- It joins a robot's forearm tube to the elbow's output shaft.
- Datum: the elbow's axis, with angles from the line of the forearm.
- Shaft: a flange 96 mm across with a 50 mm pilot 4 mm high, and six M8 threads on an 80 mm circle, the first at 30°. They go right through the flange, which is 8 mm thick.
- Tube: aluminium box, 80 × 40 mm outside with a 3 mm wall. It starts 70 mm from the axis, with its 80 mm side across it.
- A 10 mm cable bundle leaves the shaft's centre and comes out on the far side.
- A cover 100 mm across goes over that side, with two M4 screws 40 mm from the axis at 120° and 240°.
- Peak torque: 280 N·m, either way.
- Outdoor use; 60 a year.

The part has to be welded to an aluminium tube and bolted to a precise shaft, so I mill it from 6061 plate, 40 mm thick like the tube.

A 100 mm round head surrounds the bolt circle, and 20 mm fillets lead into an 80 mm neck. A stepped tongue enters the tube by 24 mm with 0.2 mm of play and lines it up for welding. At the joint, 280 N·m over the tube's 13,960 mm³ is 20 MPa.

The 50 mm bore locates on the shaft's pilot and goes right through for the cable; its far mouth is bevelled. The six screws hold by friction: 280/(6 × 0.04) = 1.2 kN each, which at a friction of 0.15 takes 7.8 kN of clamping. An M8 screw of class 8.8 gives about 16 kN. Their heads sit in 3 mm recesses under the cover, whose two M4 threads lie between them.

The model, in CadQuery:

```python
"""Forearm root."""

import math
import cadquery as cq


def polar(r, angle):
    return r * math.cos(math.radians(angle)), r * math.sin(math.radians(angle))


def circle_of(count, d, first=0):
    return [polar(d / 2, first + 360 * k / count) for k in range(count)]


CLEAR = {3: 3.4, 4: 4.5, 5: 5.5, 6: 6.6, 8: 9, 10: 11}  # ISO 273, medium
LEAD_IN = 0.5
LINK_DEEP = 80
LINK_WIDE = 40
LINK_WALL = 3
FORE_TUBE = (70, 385)
ELBOW_SCREWS = circle_of(6, 80, 30)
ELBOW_PILOT = 50
FORE_ROOT_D = 100
DOME_ANGLES = (120, 240)
DOME_SCREWS = [polar(40, angle) for angle in DOME_ANGLES]


def lug(d, reach):
    """A link's round end, from z = 0, with a neck to the tube's end at x = reach and a tongue that enters the tube."""
    gap = LINK_WALL + 0.2
    inside = LINK_DEEP / 2 - gap
    neck = cq.Workplane("XY").box(reach, LINK_DEEP, LINK_WIDE, centered=(False, True, False))
    head = (
        cq.Workplane("XY")
        .circle(d / 2)
        .extrude(LINK_WIDE)
        .union(neck)
        .edges("|Z and (not >X)")
        .fillet(20)
    )
    side = [(-2, inside), (0, inside), (0, inside - 9), (16, inside - 9), (16, inside), (24, inside)]
    points = [(reach + u, v) for u, v in side] + [(reach + u, -v) for u, v in reversed(side)]
    tongue = (
        cq.Workplane("XY", origin=(0, 0, gap))
        .polyline(points)
        .close()
        .extrude(LINK_WIDE - 2 * gap)
        .edges("|Z")
        .filter(lambda e: abs(abs(e.Center().y) - (inside - 9)) < 0.01)
        .fillet(7)
        .edges("|Z and >X")
        .fillet(2)
    )
    return head.union(tongue)


def make_forearm_root():
    r = ELBOW_PILOT / 2
    # A fitting bore with its lead-in
    bore = (
        cq.Workplane("XZ")
        .polyline([
            (0, 0),
            (r + 2, 0),
            (r, 2),
            (r, LINK_WIDE - LEAD_IN),
            (r + LEAD_IN, LINK_WIDE),
            (0, LINK_WIDE),
        ])
        .close()
        .revolve(360, (0, 0), (0, 1))
    )
    screws = cq.Workplane("XY").pushPoints(ELBOW_SCREWS).circle(CLEAR[8] / 2).extrude(LINK_WIDE)
    heads = cq.Workplane("XY").pushPoints(ELBOW_SCREWS).circle(14 / 2).extrude(3)
    dome_screws = cq.Workplane("XY").pushPoints(DOME_SCREWS).circle(4 / 2).extrude(10)
    return (
        lug(FORE_ROOT_D, FORE_TUBE[0])
        .cut(bore)
        .cut(screws)
        .cut(heads)
        .cut(dome_screws)
    )


result = make_forearm_root()
```
